- Front support of a small robot that steers with its rear wheels. It rolls straight ahead and must slide sideways when the robot turns.
- Runs on a fixed 2 mm steel pin, 6.5 mm above the floor.
- Sits between two lugs whose inner faces are 4.8 mm apart. The opening between them is open in front, and its rear end lies 6.7 mm behind the pin's axis and begins 2.9 mm above it.
- Carries 0.3 N in use, at up to 0.42 m/s, and 22 N when a hand leans on the robot.
- Smooth indoor floors with some dust; no lubrication.
- 30 a year.

Sideways slip rules out a rubber tread: grip here would have to be overcome by the rear wheels in every turn. The roller is a plain hard disc of PETG, printed solid and lying flat.

The pin's height fixes the diameter at 13 mm, which leaves √(6.7² + 2.9²) - 6.5 = 0.8 mm to the rear end of the opening. A width of 4 mm leaves 0.4 mm at each lug, so dust does not jam it.

The bore is 2.2 mm, drilled after printing because a printed hole of this size is not true enough to run on a pin. Under a leaning hand the bore sees about 22 / (2 x 4) = 3 MPa, so it needs no bush. Rim edges have 0.3 mm chamfers, so that they slide over joints in a turn.

CAD program (CadQuery, mm):

```python
"""Roller."""

import cadquery as cq

ROLLER_D, ROLLER_W, ROLLER_BORE = 13, 4, 2.2

result = (
    cq.Workplane("XY")
    .cylinder(ROLLER_W, ROLLER_D / 2)
    .edges("%CIRCLE")
    .chamfer(0.3)
    .faces(">Z")
    .workplane(origin=(0, 0, 0))
    .cskHole(ROLLER_BORE, ROLLER_BORE + 2 * 0.3, 90)
)
```
